A torch hose runs beside the elbow of a welding robot and has to be held away from the casting. This part carries the hose holder.

Datum: the lower of two M6 threads in the elbow's upright side wall. Directions: out from the wall, up, and back along the forearm.
- The second thread is 24 above it. Both are 13 deep.
- The flat wall runs from 17 in front of the threads to 13 behind them.
- The hose holder needs a level seat 24 below the datum, with two holes for M6 screws, 58 and 88 out and 5 back.
- The hose pulls with up to 50 N in any direction.
- Nothing may stand more than 120 out from the wall.
- Weld spatter and shop dust; 300 a year.

The job is to join an upright wall to a level seat at right angles to it. One blank with two bends does that without welding: a web, a foot against the wall and a shelf along the web's lower edge.

The sheet is 4.76 mm S235. The worst pull is along the forearm, across the web's thin side: 50 N × 79 mm, from the outer hole to the bend, on a section 50 high gives 3,950 / (50 × 4.76² / 6) ≈ 21 MPa.

The foot is 28 deep, so it stays on the 30 mm wall. The shelf is 38 deep and 94 long and ends 106 out.

Where the two bends would meet, a 12 mm square is left out of the corner. Each bend takes up 9.5 mm, so neither runs into the other.

The 6.6 mm holes are drilled in a jig after bending, which keeps bending errors out of their positions. Dark grey paint protects it.

CAD program (build123d, mm):

```python
"""Feeder bracket. The origin lies in the wall's face, 24 below the datum and 17 in front of it; x points into the wall, y up and z back along the forearm."""

from collections import namedtuple
from build123d import *

LEAD_IN = 0.5  # chamfer of bores and spigots
PITCH = {3: 0.5, 4: 0.7, 5: 0.8, 6: 1, 8: 1.25, 10: 1.5, 12: 1.75, 16: 2}
CLEAR = {3: 3.4, 4: 4.5, 5: 5.5, 6: 6.6, 8: 9, 10: 11, 16: 18}
SINK = {3: 6.5, 4: 8, 5: 10, 6: 11, 8: 15, 10: 18, 16: 33}
THICK = 4.76
WALL_FRONT = 72
WALL_UNDER = -52


def top(z, x=0, y=0):
    return Plane((x, y, z), (1, 0, 0), (0, 0, 1))


def near(y, x=0, z=0):
    return Plane((x, y, z), (1, 0, 0), (0, -1, 0))


def front(x, y=0, z=0):
    return Plane((x, y, z), (0, 1, 0), (1, 0, 0))


def outline(corners, plane=Plane.XY):
    """A polygon through (u, v) or (u, v, radius)."""
    with BuildSketch() as sketch:
        Polygon(*[c[:2] for c in corners], align=None)
        for u, v, *radius in corners:
            if radius:
                fillet(sketch.vertices().sort_by_distance((u, v, 0))[0], radius[0])
    face = sketch.face()
    return plane * (face if face.normal_at().Z > 0 else -face)


def turned(face, corners, mode=Mode.ADD):
    """Revolves (radius, height) corners about the face's normal."""
    revolve(outline(corners, Plane(face.origin, face.x_dir, -face.y_dir)), Axis(face.origin, face.z_dir), mode=mode)


def prism(face, corners, height, taper=0, mode=Mode.ADD):
    extrude(outline(corners, face), height, dir=face.z_dir, taper=taper, mode=mode)


def block(xs, ys, zs, mode=Mode.ADD):
    prism(top(zs[0]), [(xs[0], ys[0]), (xs[1], ys[0]), (xs[1], ys[1]), (xs[0], ys[1])], zs[1] - zs[0], mode=mode)


Bore = namedtuple("Bore", "face rounds")  # rounds: (diameter, depth from the face), each smaller and deeper than the last
Holes = namedtuple("Holes", "face spots d depth kind sink", defaults=("drill", None))  # sink: (diameter, height above the face)
Slot = namedtuple("Slot", "face wide long depth")  # about the face's origin, along its y


def passing(face, spots, size, depth, sink=0):
    """Clearance holes from a face, so deep; with a sink, counterbored so high above it."""
    return Holes(face, spots, CLEAR[size], depth, "drill", (SINK[size], sink) if sink else None)


def drilled(holes):
    """Diameter and depth of the drill that goes first."""
    if holes.kind == "tap":
        return round(holes.d - PITCH[holes.d] + 0.01, 1), holes.depth + 3 * PITCH[holes.d]
    if holes.kind == "plug":
        return holes.d - 1, holes.depth
    return (round(holes.d - (0.17 if holes.d < 13 else 0.5), 1), holes.depth + 1) if holes.kind == "ream" else (holes.d, holes.depth)


PLUG_THREAD = 10  # length of the M10x1 thread in a grease port


def hole_shape(holes):
    d, depth = drilled(holes)
    wide = PLUG_THREAD if holes.kind == "plug" else holes.depth
    corners = [(0, -depth - 0.3 * d), (d / 2, -depth)] + ([(d / 2, -wide), (holes.d / 2, -wide)] if holes.kind != "drill" else [])
    if holes.sink:
        corners += [(holes.d / 2, 0), (holes.sink[0] / 2, 0), (holes.sink[0] / 2, holes.sink[1]), (0, holes.sink[1])]
    else:
        corners += [(holes.d / 2, 1), (0, 1)]
    with BuildPart() as tool:
        turned(Plane.XY, corners)
    return tool.part


def seats(face, spots, height=0):
    return [Location(face) * Pos(u, v, height) for u, v in spots]


def machine(*features):
    """Cuts bores and slots, with their lead-ins, and patterns of holes."""
    for feature in features:
        if isinstance(feature, Bore):
            corners, mouth = [(0, 0)], 0
            for d, depth in feature.rounds:
                corners += [(d / 2 + LEAD_IN, -mouth), (d / 2, -mouth - LEAD_IN), (d / 2, -depth)]
                mouth = depth
            turned(feature.face, corners + [(0, -mouth)], Mode.SUBTRACT)
        elif isinstance(feature, Slot):
            for more, depth, taper in ((0, feature.depth, 0), (2 * LEAD_IN, LEAD_IN, 45)):
                with BuildSketch() as slot:
                    SlotOverall(feature.long + more, feature.wide + more, rotation=90)
                extrude(feature.face * slot.face(), depth, dir=-feature.face.z_dir, taper=taper, mode=Mode.SUBTRACT)
        else:
            tool = hole_shape(feature)
            add([place * tool for place in seats(feature.face, feature.spots)], mode=Mode.SUBTRACT)


BRACKET_SPOTS = [(55, 28), (55, 4)]
BRACKET_REACH, BRACKET_HEIGHT, BRACKET_FOOT, BRACKET_SHELF, BRACKET_RELIEF = 106, 62, 28, 38, 12
BRACKET_HOLES = passing(near(0), [(-88, 22), (-58, 22)], 6, THICK + 1)  # in the shelf, for the holder of a torch hose
BRACKET_BOLTS = passing(front(0), [(-v - WALL_UNDER, WALL_FRONT - u) for u, v in BRACKET_SPOTS], 6, THICK + 1)

t = THICK
flange = lambda way, length: [(0, 0, 2 * t), (way * BRACKET_RELIEF, 0), (way * BRACKET_RELIEF, t), (way * t, t, t), (way * t, length), (0, length)]
with BuildPart() as bracket:
    block((-BRACKET_REACH, -BRACKET_RELIEF), (BRACKET_RELIEF, BRACKET_HEIGHT), (0, t))
    prism(near(BRACKET_HEIGHT), flange(-1, BRACKET_FOOT), BRACKET_HEIGHT - BRACKET_RELIEF)
    prism(front(-BRACKET_REACH), flange(1, BRACKET_SHELF), BRACKET_REACH - BRACKET_RELIEF)
    machine(BRACKET_BOLTS, BRACKET_HOLES)

result = bracket.part
```
